- A gantry carriage runs along a beam and must meet a fixed buffer at each end. This is the piece on the carriage that strikes it.
- Carriage plate: 20 mm thick, 50 mm from the beam's face. Two 9 mm holes, 18 mm apart across the travel, sunk 9 mm for M8 heads on the far side.
- Buffer: 25 mm diameter with a 4 mm rounded rim. Its axis is 36 mm from the plate and 1 mm below the midpoint of the holes.
- Peak blow 2.2 kN along the travel.
- A pinion turns beside one of the two places, 25 mm from the holes' line.
- Needed: 200 a year.

The blow lands 36 mm out from the plate, so it tries to tip the part about its edge. With 25 mm along the travel, that edge is 12.5 mm from the screws: 2.2 × 36 / 12.5 is 6.3 kN, or about 3.2 kN a screw, well under an M8's preload. The same width stays clear of the pinion.

Across the travel it is 36 mm, which covers the buffer's full diameter. It stands 42 mm off the plate and stops 8 mm short of the beam. That misses the last 2.5 mm of the buffer's flat face, which I accept for the running clearance.

Two M8 threads, 17 mm deep, enter the end that meets the plate; an M8 x 25 screw uses 14 mm of them. It is a plain block of S235, milled square, tapped and zinc plated.

The part in CadQuery (millimetres):

```python
"""Lug. Its free end, toward the beam, lies at z = 0, and the end that meets the carriage plate at z = LUG_H; x runs along the travel."""

import cadquery as cq

PITCH = {3: 0.5, 4: 0.7, 5: 0.8, 6: 1, 8: 1.25, 10: 1.5, 12: 1.75, 16: 2}
CORE = {4: 3.3, 5: 4.2, 6: 5, 8: 6.8, 10: 8.5, 12: 10.2, 16: 14}  # tap drills
RUN_OUT = 4  # pitches drilled past a blind thread
EDGE_THREAD = {5: 13, 6: 14, 8: 17, 10: 24}


def row(middle, pitch, count):
    return [middle + (k - (count - 1) / 2) * pitch for k in range(count)]


LUG = (25, 36)
LUG_H = 42
LUG_HOLES = 18


def blind_thread(places, d, depth):
    return places.cboreHole(CORE[d], d, depth, depth + RUN_OUT * PITCH[d])


lug = cq.Workplane("XY").box(*LUG, LUG_H, centered=(True, True, False))
lug = blind_thread(
    lug.faces(">Z").workplane().pushPoints([(0, y) for y in row(0, LUG_HOLES, 2)]),
    8,
    EDGE_THREAD[8],
)

result = lug
```
